Between a vacuum pump's fan housing and its motor, this part holds 35 kg of motor and inverter on the shaft's axis against 27 N m, and stands on two rubber feet that may each carry half of the pump's 96 kg. From the shaft's axis and the joint with the housing, the motor's face lies 9 mm back, with a 180 mm spigot and four M12 screws on 215 mm at 45°; the housing has M8 threads 96 mm to the front and 129 to the rear, 131.5 down and 140 (front) or 132 (rear) up, and 6 mm dowels at 83 front, 134 up and 116 rear, 131.5 down; inside, it is open to 132 mm from the axis. The feet's M8 studs stand 40 mm behind the joint, 92 front and 125 rear, seated 121 down, side hoods begin 107 front and 140 rear, and 3,000 are made a year.

Only 9 mm separates the two joints, too little for M12 threads. Four bosses on the housing's side make the threaded length 19 mm, while the plate round them stays thin.

A 180.1 mm bore centres the motor's spigot. Two dowels place the flange on the housing: one hole is 6.02 mm and fixes the position, the other is 6.3 mm and only stops rotation, so the pitch may stray a little.

The feet stand behind the plate on two lugs, 28 mm wide. With half the pump on one foot, the root sees 471 N x 32 mm / 1,350 mm³ = 11 MPa, low for iron.

Plate, bosses and lugs come from the sand as one piece, so nothing is welded on. Joint face, sides, motor seat and feet's seats are then machined. The plate's sides stop 0.4 mm short of the side hoods' seats, so that these hoods bear on the housing and not on the flange. A sand casting this wide strays by about 1 mm, so a side left as cast could stand 0.6 mm proud of the seat and carry the hood. Both sides therefore have 2 mm of stock, milled off to the 0.4 mm in the joint face's setting.

CAD program (build123d, mm):

```python
"""Motor flange.

X runs to the rear, Y up, and Z from the motor toward the housing.
The shaft's axis is at X = 15, Y = 146, and the joint with the housing at Z = -165.
REAR_FEET gives each foot's Z, then its X.
"""

from math import cos, radians, sin, tan
from build123d import *

DRAFT = 1
EASY = 0.02
AXIS_Y, AXIS_Z = 15, 146
DOWEL_D = 6
REAR_FOOT_D = 40
REAR_FOOT_H = 25
REAR_FEET = [(-205, -77), (-205, 140)]
HALF_W, ARCH_R, CROWN, FLOOR = 165, 690, 303, 7
FAN_BOX_Y = (-92, 155)
FLANGE_Y = FAN_BOX_Y[0] + 0.4, FAN_BOX_Y[1] - 0.4  # the sides, milled clear of the side hoods
FAN_BOX_L = 165
MOTOR_X = -174
FLANGE_T, FLANGE_BACK, FLANGE_BOSS, LUG_T, LUG_W = -FAN_BOX_L - MOTOR_X, MOTOR_X + 1, 19, 14, 28
FLANGE_SCREWS = [(-81, 286), (144, 278), (-81, 14.5), (144, 14.5)]  # the motor flange's fixing
FLANGE_DOWELS, LOOSE_DOWEL_HOLE = [(-68, 280), (131, 14.5)], 6.3  # the second hole leaves room for the pitch to stray
B5_D = 250
B5_SPIGOT = 180
B5_RECESS = 180.1
B5_CIRCLE = 215
LOW = (Align.CENTER, Align.CENTER, Align.MIN)
HIGH = (Align.CENTER, Align.CENTER, Align.MAX)
CUT = Mode.SUBTRACT


def slope(angle):
    return tan(radians(angle))


def ring_of(d, count, start=0, centre=(0, 0)):
    """Points on a circle."""
    angles = [radians(start + 360 * k / count) for k in range(count)]
    return [(centre[0] + d / 2 * cos(a), centre[1] + d / 2 * sin(a)) for a in angles]


def facing(point, way):
    return Location(Plane(point, z_dir=way))


def level(points, z, way=1):
    """Places at height z that look up, or down."""
    return [facing((*p, z), (0, 0, way)) for p in points]


def rect(xs, ys, r=0):
    with BuildSketch() as sketch:
        with Locations((sum(xs) / 2, sum(ys) / 2)):
            Rectangle(xs[1] - xs[0], ys[1] - ys[0])
        if r:
            fillet(sketch.vertices(), r)
    return sketch.sketch


def drafted(sketch, z0, z1, r=0, angle=DRAFT):
    """The sketch at z0, narrowing on its way to z1, where its edge has the radius r."""
    root = Plane((0, 0, z0), z_dir=(0, 0, z1 - z0))
    with BuildPart() as body:
        extrude(Pos(0, 0, z0) * sketch, abs(z1 - z0), dir=root.z_dir)
        draft(body.faces() - body.faces().filter_by(Plane.XY), root, angle)
        if r:
            fillet(body.edges().group_by(Axis.Z)[-1 if z1 > z0 else 0], r)
    return body.part


def bosses(points, d, z0, z1, angle=DRAFT, mode=Mode.ADD):
    """Round bosses, d across at z1, that widen toward their roots at z0."""
    h = abs(z1 - z0)
    with Locations(*level(points, z0, 1 if z1 > z0 else -1)):
        Cone(d / 2 + h * slope(angle), d / 2, h, align=LOW, mode=mode)


def drill(places, d, depth):
    with Locations(*places):
        Cylinder(d / 2, depth, align=HIGH, mode=CUT)


def blend(part, z, r=3):
    """Rounds the inside corners at height z."""
    fillet([edge for edge in part.edges() if abs(edge.bounding_box().min.Z - z) + edge.bounding_box().size.Z < 0.01 and edge.is_interior], r)


def arched(ys, floor, crown):
    with BuildSketch() as sketch:
        with Locations((0, crown - ARCH_R)):
            Circle(ARCH_R)
        add(rect(ys, (floor, crown + 1)), mode=Mode.INTERSECT)
    return sketch.sketch


AXIS = [(AXIS_Y, AXIS_Z)]
MOTOR_SCREWS = ring_of(B5_CIRCLE, 4, 45, *AXIS)


def motor_flange_casting(stock=2):
    front, back = FLANGE_Y[0] - stock, FLANGE_Y[1] + stock
    with BuildPart() as casting:
        add(drafted(arched((front, back), FLOOR, CROWN), -FAN_BOX_L + stock, FLANGE_BACK))
        with BuildPart():  # the pad for the motor
            bosses(AXIS, B5_D - 4, FLANGE_BACK, MOTOR_X - stock, 10)
            add(drafted(arched((front + 0.2, back), FLOOR, CROWN), FLANGE_BACK, MOTOR_X - stock), mode=Mode.INTERSECT)
        bosses(MOTOR_SCREWS, 25, -FAN_BOX_L, MOTOR_X + FLANGE_BOSS, 2)
        for x, y in REAR_FEET:
            add(drafted(rect((y - LUG_W / 2, y + LUG_W / 2), (REAR_FOOT_H - stock, REAR_FOOT_H + LUG_T + 1), 3), FLANGE_BACK, x - REAR_FOOT_D / 2))
        blend(casting, FLANGE_BACK, 2)
        bosses(AXIS, B5_SPIGOT - 2 * stock - 1, MOTOR_X - stock, -FAN_BOX_L + stock, 2, CUT)
    return casting.part


with BuildPart() as flange:
    add(motor_flange_casting())
    with Locations((FLANGE_Y[0], 0, -2 * FAN_BOX_L)):  # the sides
        Box(FLANGE_Y[1] - FLANGE_Y[0], 2 * CROWN, 2 * FAN_BOX_L, align=Align.MIN, mode=Mode.INTERSECT)
    with BuildSketch(Plane.XY.offset(-FAN_BOX_L)):  # the joint face
        with Locations(*AXIS):
            Circle(2 * HALF_W)
            Circle(B5_D / 2, mode=CUT)
    extrude(amount=5, mode=CUT)
    drill(level(AXIS, MOTOR_X), B5_D, 3)
    drill(level(AXIS, MOTOR_X, -1), B5_RECESS, FLANGE_T + 2)
    drill(level(MOTOR_SCREWS, MOTOR_X, -1), 12, FLANGE_BOSS)
    drill(level(FLANGE_SCREWS, -FAN_BOX_L), 9, FLANGE_T)
    drill(level(FLANGE_DOWELS[:1], -FAN_BOX_L), DOWEL_D + EASY, FLANGE_T)
    drill(level(FLANGE_DOWELS[1:], -FAN_BOX_L), LOOSE_DOWEL_HOLE, FLANGE_T)
    for x, y in REAR_FEET:
        with Locations((y, REAR_FOOT_H, MOTOR_X - 10)):
            Box(40, 10, 60, align=(Align.CENTER, Align.MAX, Align.MAX), mode=CUT)
    drill([facing((y, REAR_FOOT_H, x), (0, -1, 0)) for x, y in REAR_FEET], 8, LUG_T + 2)

result = flange.part
```
